- Gives the longest finger of a robotic hand a soft, non-slip grip. One per hand, 1,000 a year.
- Datum: the finger's last joint axis, X to the tip, Y to the back.
- The fingertip's outer form is fixed: 14.4 mm wide with Y -2.2 to 12 at X 10, 12.4 mm wide with Y -0.6 to 10.4 at X 38, and a rounded end at X 49.
- The pad lies within that form. The hard PC-ABS body beneath is shaped to suit, but has a hollow up to 5.5 mm wide under the pad, as far as X 42.
- The finger presses with 11 N at X 40, on its palm side, and may be knocked end-on with 80 N.
- Objects are also pinched and dragged over the very end. No edge may lift.

An edge that mustn't lift calls for a bond over the whole surface, so TPU is injected over the finished PC-ABS body. This also saves the fitters a gluing job and fills the recess flush.

The pad is 1.1 mm thick on the palm side and flanks. That leaves the body a sound wall round its hollow. At the end it is 2.2 mm thick, because the 80 N knock arrives there on a small area.

On the palm side it starts about 8 mm from the joint and covers the flanks up to Y 6.6 near the joint and 8.4 further out. From X 28.5 it closes all round the finger as a cap 20.5 mm long. An object dragged over the end therefore meets no seam, and can't push the cap off sideways even if the bond weakens. Forwards only the bond holds it, since the body beneath narrows toward the tip and has no undercut. The corners of its outline are rounded by 2 to 2.5 mm, since a sharp corner is where peeling begins.

The model, in CadQuery:

```python
"""Long tip pad."""

import math
import cadquery as cq

TIP_LENGTHS = {"short": 40, "medium": 46, "long": 49}
SKIN = 0.9  # rubber elsewhere on fingers and thumb; the fingertip's pad is 0.2 thicker
FINGERTIP = [(-1, -3.6, 12, 7.5, 3.2), (10, -2.2, 12, 7.2, 3), (24, -0.6, 11.3, 6.5, 2.7), (35, -0.6, 10.4, 6.2, 2.5)]  # for the medium tip
TIP_DOME, TIP_CAP = 7, 20.5  # the rounded end and the rubber cap, from the tip


def even(rows, count):
    """Rows at even steps, on curves that pass through the given ones without overshoot."""
    steps = [math.hypot(b[0] - a[0], max(abs(v - u) for u, v in zip(a[1:4], b[1:4]))) for a, b in zip(rows, rows[1:])]
    rates = [[(v - u) / h for u, v in zip(a, b)] for a, b, h in zip(rows, rows[1:], steps)]
    slopes = [rates[0], *([2 * p * q / (p + q) if p * q > 0 else 0 for p, q in zip(a, b)] for a, b in zip(rates, rates[1:])), rates[-1]]
    out = []
    for i in range(count):
        s, k = i * sum(steps) / (count - 1), 0
        while k < len(steps) - 1 and s > steps[k]:
            s, k = s - steps[k], k + 1
        t, h = s / steps[k], steps[k]
        out.append([(1 + 2 * t) * (1 - t) ** 2 * a + t * (1 - t) ** 2 * h * p + t * t * (3 - 2 * t) * b + t * t * (t - 1) * h * q
                    for a, b, p, q in zip(rows[k], rows[k + 1], slopes[k], slopes[k + 1])])
    return out


def arch(x, y0, y1, high, fullness, lean, count):
    """Half a section at x, from y1 over the height to y0."""
    y, half, fine = (y0 + y1) / 2, (y1 - y0) / 2, []
    lean = min(lean * abs(high), 0.5 * half)
    power = 2 / fullness
    for k in range(401):
        cos, sin = math.cos(k * math.pi / 400), math.sin(k * math.pi / 400)
        rise = sin ** power if 0 < k < 400 else 0
        fine.append((y + (half - lean * rise) * math.copysign(abs(cos) ** power, cos), high * rise))
    run = [0]
    for a, b in zip(fine, fine[1:]):
        run.append(run[-1] + math.dist(a, b))
    points, i = [fine[0]], 0
    for k in range(1, count):
        s = run[-1] * k / count
        while run[i + 1] <= s:
            i += 1
        t = (s - run[i]) / (run[i + 1] - run[i])
        points.append([u + (v - u) * t for u, v in zip(fine[i], fine[i + 1])])
    points.append(fine[-1])
    ways = [cq.Vector(0, -lean, way * high).normalized() * (run[-1] / count) for way in (1, -1)]
    return cq.Edge.makeSpline([cq.Vector(x, u, v) for u, v in points], ways, parameters=list(range(count + 1)), scale=False)


def limb(rows, lean=1.5, count=20, points=12):
    """A smooth solid along X through rows (x, y0, y1, half, fullness), the same on both sides."""
    slope = math.tan(math.radians(lean))
    wires = [
        cq.Wire.assembleEdges([arch(x, y0, y1, high, n, slope, points) for high in (half, -half)])
        for x, y0, y1, half, n in even(rows, count)
    ]
    return cq.Workplane(obj=cq.Solid.makeLoft(wires))


def domed(rows, end, depth):
    """The rows, closed by a dome that ends at X end."""
    _, y0, y1, half, n = rows[-1]
    y, high = (y0 + y1) / 2, (y1 - y0) / 2
    return [*rows, *((end - depth * (1 - math.sqrt(1 - f * f)), y - high * f, y + high * f, half * f, n) for f in (0.95, 0.85, 0.7, 0.5, 0.3, 0.12))]


length = TIP_LENGTHS["long"]
stretch = (length - TIP_DOME - 10) / (TIP_LENGTHS["medium"] - TIP_DOME - 10)
tip_rows = [(x if x <= 10 else 10 + (x - 10) * stretch, *rest) for x, *rest in FINGERTIP]
tip_skin = limb(domed(tip_rows, length, TIP_DOME), count=30)

wall = SKIN + 0.2
under_rows = [(x - (x < 0), y0 + wall, y1 - wall, half - wall, n) for x, y0, y1, half, n in tip_rows]
tip_under_pad = limb(domed(under_rows, length - 2 * wall, TIP_DOME - 2 * wall), count=30)

cap = length - TIP_CAP
tip_pad_outline = (
    cq.Workplane("XY")
    .workplane(offset=-12)
    .polyline([(8, -6), (55, -6), (55, 15), (cap + 1, 15), (cap, 8.4), (9.4, 6.6)])
    .close()
    .extrude(24)
    .edges(cq.selectors.NearestToPointSelector((cap, 8.4, 0)))
    .fillet(2)
    .edges(cq.selectors.NearestToPointSelector((9.4, 6.6, 0)))
    .fillet(2.5)
)

result = tip_skin.intersect(tip_pad_outline).cut(tip_under_pad)
```
